- Connects the two wire clamps of a terminal block: 24 A steady, 300 A for 1 s. The clamp forces must close within it.
- Datum: x from mid-length, y from the housing side it enters, z with the plastic seat at 16.
- Housing: back wall y 4.6; end pockets x ±9.5 to ±20.8, up to z 25.45; yielding toes between, z 16.98. A ledge at z 22.85 covers x ±9.5 to ±10.3. It must stay in unaided.
- Wires: up to 2.4 mm thick, pressed outward on faces at x ±19.7; ends reach z 17.2.
- Springs: up to about 9 N; edges act at z 19.8 to 22.7, heels, z 18 to 19.2, press on faces at x ±10.55; loops lean on plastic posts at x ±12.3, z 26.5. The springs go in first, and a finger under those faces holds each heel back until the bar is home.
- Button noses: x ±14.05 to ±15.85, y 0.65 to 4.45, down to z 22.9.
- Bridge pins: openings 2.3 × 1.8 mm at x −7.1 and −2.6, y 2.55.
- Contacts are never cleaned. 2,000,000 a year.

One stamping in 1 mm copper ETP does the whole job but for part of the clamp force, with no joint between the clamps. Tin protects the contact faces, which nobody will clean.

The strip is 4.5 mm wide. It keeps 2.7 mm² beside the bridge openings and 2.5 mm² at the fold reliefs, where 300 A for one second adds about 70 K.

At each end a side wall folds up from the entry side, and two tabs fold back from it. The outer tab runs from z 18.8 to 25.2, so it backs the spring's edge over its whole travel; its top edge is chamfered 0.25 mm to lead the wire in. The inner tab starts at z 18.8: it takes the top 0.4 mm of the spring's heel and leaves the rest free for the finger. So most of the clamp force closes through copper, but not all. By moments about the loop, the heel carries 9 × 6.7 / 7.3 = 8.3 N with the thickest wire, and the plastic post 0.7 N. With the thinnest wires the post takes up to about half of a much lighter force. That misses the brief. To take this load, a tongue must be folded in from the top of each side wall and pass through the loop, in a slot in the post and slightly proud of it.

A notch 2 mm wide, down to z 22.8, lets the button's nose through with 0.1 mm at each side. A 0.4 mm barb on each inner tab slopes in the direction of entry and bites into the ledge above.

The model, in CadQuery:

```python
"""Current bar."""

from math import cos, radians, sin
import cadquery as cq

DEPTH = 4.6  # of the chambers, to the back wall
MID = 2.55  # plane of the buttons and the bridge pins
LEAD_IN = 0.25  # chamfer on the contact tabs
BRIDGE_X = -4.85
SHAFT_PITCH = 4.5
SHAFT_XS = [BRIDGE_X - SHAFT_PITCH / 2, BRIDGE_X + SHAFT_PITCH / 2]
BAR_T, BAR_R = 1, 0.8
BAR_Y, BAR_Z, BAR_HALF = 0.1, 16, 10.2
BEND_R = BAR_R + BAR_T
CAGE_IN, CAGE_OUT, CAGE_TOP = 9.55, 20.7, 25.2
WALL_IN, WALL_OUT = CAGE_IN + BEND_R, CAGE_OUT - BEND_R  # the fold ends where the tabs' bends begin
FOLD, FOLD_FLAT = 80, 1  # the stepped fold is two bends with a flat between
FOLD_Y = BAR_Y + BEND_R + FOLD_FLAT * cos(radians(FOLD))  # the reliefs end here, and leave the section of the rated wire
WALL_Z = BAR_Z + BEND_R + FOLD_FLAT * sin(radians(FOLD))
TAB_Z, HEEL_TAB_TOP, TAB = 18.8, 22.7, 2.6
NOTCH_X, NOTCH_W, NOTCH_Z = 14.95, 2, 22.8
WINDOW = (2.3, 1.8)
CORNER = 0.4
TOOTH_Y, TOOTH_L, TOOTH_H = 2.9, 1.2, 0.4  # a barb on each inner tab bites 0.25 into the step above it


def mirrored(corners, about=0):
    return [(2 * about - x, *rest) for x, *rest in reversed(corners)]


def bend(centre, radius, start, end):
    """Middle and end point of an arc about the centre, between two angles."""
    return [
        (centre[0] + radius * cos(radians(a)), centre[1] + radius * sin(radians(a)))
        for a in ((start + end) / 2, end)
    ]


# Floor and side wall of a cage
lower, upper = (FOLD_Y, BAR_Z + BEND_R), (BAR_Y + BEND_R, WALL_Z)
bar = (
    cq.Workplane("YZ", origin=(WALL_IN, 0, 0))
    .moveTo(DEPTH, BAR_Z)
    .lineTo(FOLD_Y, BAR_Z)
    .threePointArc(*bend(lower, BEND_R, 270, 270 - FOLD))
    .polarLine(FOLD_FLAT, 180 - FOLD)
    .threePointArc(*bend(upper, BEND_R, 270 - FOLD, 180))
    .lineTo(BAR_Y, CAGE_TOP)
    .lineTo(BAR_Y + BAR_T, CAGE_TOP)
    .lineTo(BAR_Y + BAR_T, WALL_Z)
    .threePointArc(*bend(upper, BAR_R, 180, 270 - FOLD))
    .polarLine(FOLD_FLAT, -FOLD)
    .threePointArc(*bend(lower, BAR_R, 270 - FOLD, 270))
    .lineTo(DEPTH, BAR_Z + BAR_T)
    .close()
    .extrude(WALL_OUT - WALL_IN)
)
notch = (
    cq.Workplane("XZ")
    .center(NOTCH_X, CAGE_TOP)
    .rect(NOTCH_W, 2 * (CAGE_TOP - NOTCH_Z))
    .extrude(-MID)
    .edges("|Y")
    .fillet(CORNER)
)
bar = bar.cut(notch)

# The contact tab, and the tab behind the spring's heel
for x, side, top in ((WALL_OUT, 1, CAGE_TOP), (WALL_IN, -1, HEEL_TAB_TOP)):
    centre, end = (x, BAR_Y + BEND_R), 270 + 90 * side
    tab = (
        cq.Workplane("XY", origin=(0, 0, TAB_Z))
        .moveTo(x, BAR_Y)
        .threePointArc(*bend(centre, BEND_R, 270, end))
        .line(0, TAB)
        .line(-side * BAR_T, 0)
        .line(0, -TAB)
        .threePointArc(*bend(centre, BAR_R, end, 270))
        .close()
        .extrude(top - TAB_Z)
    )
    bar = bar.union(tab)

# The contact face's top edge, rolled over by the punch and tumbled, leads the wire in
bar = bar.faces("|X").faces(">X[-2]").edges(">Z").chamfer(LEAD_IN)

tooth = (
    cq.Workplane("YZ", origin=(CAGE_IN, TOOTH_Y, HEEL_TAB_TOP))
    .polyline([(0, 0), (TOOTH_L, 0), (0, TOOTH_H)])
    .close()
    .extrude(BAR_T)
)
bar = bar.union(tooth).mirror("YZ", union=True)

# The link, with the windows for plug-in bridges
end = [(BAR_HALF, BAR_Y), (BAR_HALF, FOLD_Y), (WALL_IN, FOLD_Y), (WALL_IN, DEPTH)]
link = (
    cq.Workplane("XY", origin=(0, 0, BAR_Z))
    .polyline(end + mirrored(end))
    .close()
    .extrude(BAR_T)
)
link = link.edges("|Z").edges(">>Y[1]").edges("not (<X or >X)").fillet(BAR_R)
link = link.edges("|Z").edges("<Y").fillet(CORNER)
windows = (
    cq.Workplane("XY", origin=(0, 0, BAR_Z))
    .pushPoints([(x, MID) for x in SHAFT_XS])
    .rect(*WINDOW)
    .extrude(BAR_T)
    .edges("|Z")
    .fillet(CORNER)
)

result = bar.union(link.cut(windows))
```
